This gear turns the crank shaft that lifts 600 kg racks on a warehouse robot. Axial positions are from the shaft's shoulder.

- Shaft: 35 mm seat beyond a 40 mm shoulder, with a keyseat for a 10 × 8 × 40 mm parallel key centred 21.5 mm along.
- Pinion: 20 teeth, module 2.5, 20° pressure angle, toothed from 17 to 53 mm, 100 mm from the shaft's axis. The gear must reduce 3:1.
- Torque: 315 N m rated and 490 N m peak, over a third of a turn.
- A fixed plate with its screw heads fills the space up to 16.3 mm along, everywhere more than 41 mm from the axis on the pinion's side.
- Crank pins that turn with the shaft begin 46 mm along.
- The gear must not creep along the shaft.
- Greased, inside a closed body. One per robot, 1,000 robots a year.

A 3:1 ratio with a 20-tooth pinion gives 60 teeth and a 150 mm pitch circle. The teeth are 25 mm wide. At rated torque they carry 315/0.075 = 4.2 kN, and with a form factor of 0.42 the root sees 4,200/(25 × 2.5 × 0.42) = 160 MPa. I choose 42CrMo4, hobbed, with the teeth induction hardened against wear.

The fixed plate sets the shape. A 56 mm hub passes beside it and stands on the shoulder, and the teeth start at 18 mm, 1.7 mm clear of the screw heads. The far face is at 43 mm, 3 mm short of the crank pins.

The hub also makes the bore long enough for the 40 mm key. In 25 mm alone, a 22 mm key would have only 12 mm of straight flank, and a pressure near 500 MPa instead of 200.

An M6 set screw opposite the key stops creep. Six 25 mm holes lighten the web. The bore is ground after hardening.

The model, in CadQuery:

```python
"""Lift gear. z = 0 is the teeth's face on the hub's side, 18 mm along from the shaft's shoulder; the hub stands on the shoulder at z = -18."""

import math
import cadquery as cq

HEIGHT = 300
MODULE, BACKLASH = 2.5, 0.25  # all gears
GEAR_SEAT_D = 35
GEAR_TEETH = 60
GEAR_W = 25
GEAR_HUB_D = 56
GEAR_HUB_L = 18


def polar(radius, angle):
    return radius * math.cos(math.radians(angle)), radius * math.sin(math.radians(angle))


KEYS = {16: (5, 5, 3, 2.3), 22: (6, 6, 3.5, 2.8), 30: (8, 7, 4, 3.3), 35: (10, 8, 5, 3.3)}  # DIN 6885: width, height, depth in shaft, in hub
LEAD_IN = 0.5


def toothed(teeth):
    """An involute gear's outline, 20 degrees, with a tooth on +X."""
    pitch_r = MODULE * teeth / 2
    base_r, tip_r, root_r = pitch_r * math.cos(math.radians(20)), pitch_r + MODULE, pitch_r - 1.25 * MODULE

    def involute(r):
        a = math.acos(min(base_r / r, 1))
        return math.tan(a) - a

    def half(r):
        return math.degrees((math.pi * MODULE / 2 - BACKLASH) / 2 / pitch_r + involute(pitch_r) - involute(r))

    foot_r, step = max(base_r, root_r), 360 / teeth
    mid_r = (foot_r + tip_r) / 2
    outline = cq.Workplane("XY").moveTo(*polar(root_r, -half(foot_r)))
    for at in (k * step for k in range(teeth)):
        if foot_r > root_r:
            outline = outline.lineTo(*polar(foot_r, at - half(foot_r)))
        outline = (
            outline.threePointArc(polar(mid_r, at - half(mid_r)), polar(tip_r, at - half(tip_r)))
            .threePointArc(polar(tip_r, at), polar(tip_r, at + half(tip_r)))
            .threePointArc(polar(mid_r, at + half(mid_r)), polar(foot_r, at + half(foot_r)))
        )
        if foot_r > root_r:
            outline = outline.lineTo(*polar(root_r, at + half(foot_r)))
        outline = outline.threePointArc(polar(root_r, at + step / 2), polar(root_r, at + step - half(foot_r)))
    return outline.close()


def seat(bore, low, high):
    """The bore from low to high, with a lead-in at both ends."""
    r = bore / 2
    return (
        cq.Workplane("XZ")
        .polyline([(0, low), (r + LEAD_IN, low), (r, low + LEAD_IN), (r, high - LEAD_IN), (r + LEAD_IN, high), (0, high)])
        .close()
        .revolve(360, (0, 0), (0, 1))
    )


def keyway(bore):
    """The keyway of a hub, on +X."""
    width, _, _, depth = KEYS[bore]
    return cq.Workplane("XY").box(bore / 2 + depth, width, 2 * HEIGHT, centered=(False, True, True))


hub = cq.Workplane("XY").circle(GEAR_HUB_D / 2).extrude(-GEAR_HUB_L)
set_screw = (
    cq.Workplane("YZ", origin=(-GEAR_HUB_D / 2, 0, -GEAR_HUB_L / 2))
    .circle(6 / 2)
    .extrude((GEAR_HUB_D - GEAR_SEAT_D) / 2 + 1)
)
holes = cq.Workplane("XY").polarArray(GEAR_HUB_D / 2 + 20, 0, 360, 6).circle(25 / 2).extrude(GEAR_W)

result = (
    toothed(GEAR_TEETH)
    .extrude(GEAR_W)
    .union(hub)
    .cut(seat(GEAR_SEAT_D, -GEAR_HUB_L, GEAR_W))
    .cut(keyway(GEAR_SEAT_D))
    .cut(set_screw)
    .cut(holes)
)
```
